The left wing of our drone needs its aileron. Datum: aircraft centre, leading edge and flat underside; x outward to the left, y forward, h up, in mm.

The wing has a gap for it from x 496 to 957.5. The hinge is a thin film on the underside along a line from (501, −221) to (956, −176). The wing's surface is about 15 high there and falls to a trailing edge 3 thick, 52 behind the line. The wing's end face leans forward by 15 degrees from the hinge, starting 0.75 ahead of it. The surface moves 22 degrees up and 28 down.

A control horn sits at x 640, under the aileron. Its post, 5.2 in diameter and 10.4 high, stands 17 behind the hinge line and is screwed to a plate 13 x 13 x 1.5 on top. The servo can push the horn with 25 N, 18 below the hinge. Light weight matters more than anything. 1,000 a year.

Moulded bead foam gives the wing's curve at low weight. The piece is solid: about 0.2 L at 150 g/L is only some 30 g, and the wedge thins from 15 to 3 mm, so a core would save little and weaken the horn's seat. The mould parts just above the flat underside.

It is 455 mm long, from x 501 to 956, which leaves 5 mm at the inner end and 1.5 mm at the outer. The front face starts 0.75 mm behind the hinge line and leans back by 15 degrees. With the wing's own 15 degrees the gap opens to 30, so 22 degrees of up travel closes it without contact. Down travel only opens it.

For the horn, a 5.4 mm hole goes through 17 mm behind the line. At a height of 10.4 mm it meets a 13.4 mm square recess for the plate. The foam is about 12 mm thick there, so the plate ends flush at its middle, and it spreads the horn's pull over 13 x 13 mm of foam.

CAD program (CadQuery, mm):

```python
"""Aileron left.

Here x runs to the right, so the piece lies at negative x, from -501 to -956; z is the brief's h plus 132.
It is drawn for the right wing and mirrored at the end.
"""

import math
import cadquery as cq

DRAFT = 1
FAR = 200  # reach of cuts that go right through
WING_Z, HALF_SPAN, ROOT_CHORD, TIP_CHORD = 132, 1000, 288, 224
NOSE_H, EDGE_T, CROWN, FLAT_FROM, CHORD_SLOPE = 10, 3, 0.24, 0.07, 0.033
JOINT_X = 353
TAPER = (ROOT_CHORD - TIP_CHORD) / (HALF_SPAN - JOINT_X)
OUTER_WING = [(JOINT_X, 0, 1), (700, 0, 1), (935, 0, 1), (955, -3, 0.96), (969, -10, 0.88), (985, -29, 0.72), (995, -58, 0.48), (HALF_SPAN, -100, 0.2)]  # x, leading edge, crown
AILERON_X = (501, 956)
AILERON_CHORD = 52
AILERON_HORN_X = 640
BEVEL = 15
HINGE_GAP = 1.5
HORN_SCREW_Y = -17
HORN_GRIP = 10.4
HORN_POST = 5.2
BACKING = (13, 13, 1.5)
SWEEP = math.atan(TAPER)
AILERON_Y = AILERON_CHORD - ROOT_CHORD + TAPER * (AILERON_HORN_X - JOINT_X)
HINGE = (AILERON_HORN_X, AILERON_Y, WING_Z)
ALONG_HINGE = (math.cos(SWEEP), math.sin(SWEEP), 0)
ACROSS_HINGE = (-math.sin(SWEEP), math.cos(SWEEP), 0)


def faired(rows, shares):
    """Rows at the given shares of the way along curves that pass through the given ones and never overshoot them."""
    steps = [math.hypot(b[0] - a[0], b[1] - a[1]) for a, b in zip(rows, rows[1:])]
    rates = [[(v - u) / h for u, v in zip(a, b)] for a, b, h in zip(rows, rows[1:], steps)]
    slopes = [rates[0], *([2 * p * q / (p + q) if p * q > 0 else 0 for p, q in zip(a, b)] for a, b in zip(rates, rates[1:])), rates[-1]]
    for share in shares:
        s, k = share * sum(steps), 0
        while k < len(steps) - 1 and s > steps[k]:
            s, k = s - steps[k], k + 1
        t, h = s / steps[k], steps[k]
        yield [(1 + 2 * t) * (1 - t) ** 2 * a + t * (1 - t) ** 2 * h * p + t * t * (3 - 2 * t) * b + t * t * (t - 1) * h * q
               for a, b, p, q in zip(rows[k], rows[k + 1], slopes[k], slopes[k + 1])]


def toward_tip(count):
    return [math.sin(math.pi / 2 * 0.94 * k / count) / math.sin(math.pi / 2 * 0.94) for k in range(count + 1)]


def foil(x, chord, lead, crown):
    """The wing's section at x, from y = lead back to y = -chord."""
    nose, run = NOSE_H + CHORD_SLOPE * lead, chord + lead
    at = lambda y, h: cq.Vector(x, y, WING_Z + h)
    front, heel = at(lead, nose), at(lead - FLAT_FROM * run, 0)
    upper, lower = at(-chord, EDGE_T), at(-chord, 0)
    return cq.Wire.assembleEdges([
        cq.Edge.makeBezier([front, at(lead, nose + crown / 3), at(lead - run / 3, (2 * nose + 2 * crown + EDGE_T) / 3), upper]),
        cq.Edge.makeLine(upper, lower),
        cq.Edge.makeLine(lower, heel),
        cq.Edge.makeBezier([heel, at(lead, 0), front]),
    ])


def outer_wing_skin():
    chord = lambda x: ROOT_CHORD - TAPER * (x - JOINT_X)
    sections = [foil(x, chord(x), lead, share * CROWN * (chord(x) + lead)) for x, lead, share in faired(OUTER_WING, toward_tip(34))]
    return cq.Workplane(obj=cq.Solid.makeLoft(sections))


def behind_hinge():
    """All that lies behind the bevel of the moving surface."""
    lean = lambda h: -(HINGE_GAP / 2 + h * math.tan(math.radians(BEVEL)))
    return (
        cq.Workplane(cq.Plane(HINGE, ACROSS_HINGE, ALONG_HINGE))
        .polyline([(lean(-8), -8), (lean(30), 30), (-FAR, 30), (-FAR, -8)])
        .close()
        .extrude(5 * FAR, both=True)
    )


def horn_seat():
    frame = cq.Workplane(cq.Plane(HINGE, ALONG_HINGE, (0, 0, 1)))
    post = (
        frame.workplane(offset=-1)
        .center(0, HORN_SCREW_Y)
        .circle((HORN_POST + 0.2) / 2)
        .extrude(HORN_GRIP + 2)
    )
    outline = cq.Sketch().rect(BACKING[0] + 0.4, BACKING[1] + 0.4).vertices().fillet(3)
    backing = (
        frame.workplane(offset=HORN_GRIP)
        .center(0, HORN_SCREW_Y)
        .placeSketch(outline)
        .extrude(6, taper=-DRAFT)
    )
    return post.union(backing)


def make_aileron_right():
    span = (
        cq.Workplane()
        .box(AILERON_X[1] - AILERON_X[0], 2 * FAR, FAR, centered=False)
        .translate((AILERON_X[0], -2 * FAR, 0))
    )
    return outer_wing_skin().intersect(behind_hinge().intersect(span)).cut(horn_seat())


result = make_aileron_right().mirror("YZ")
```
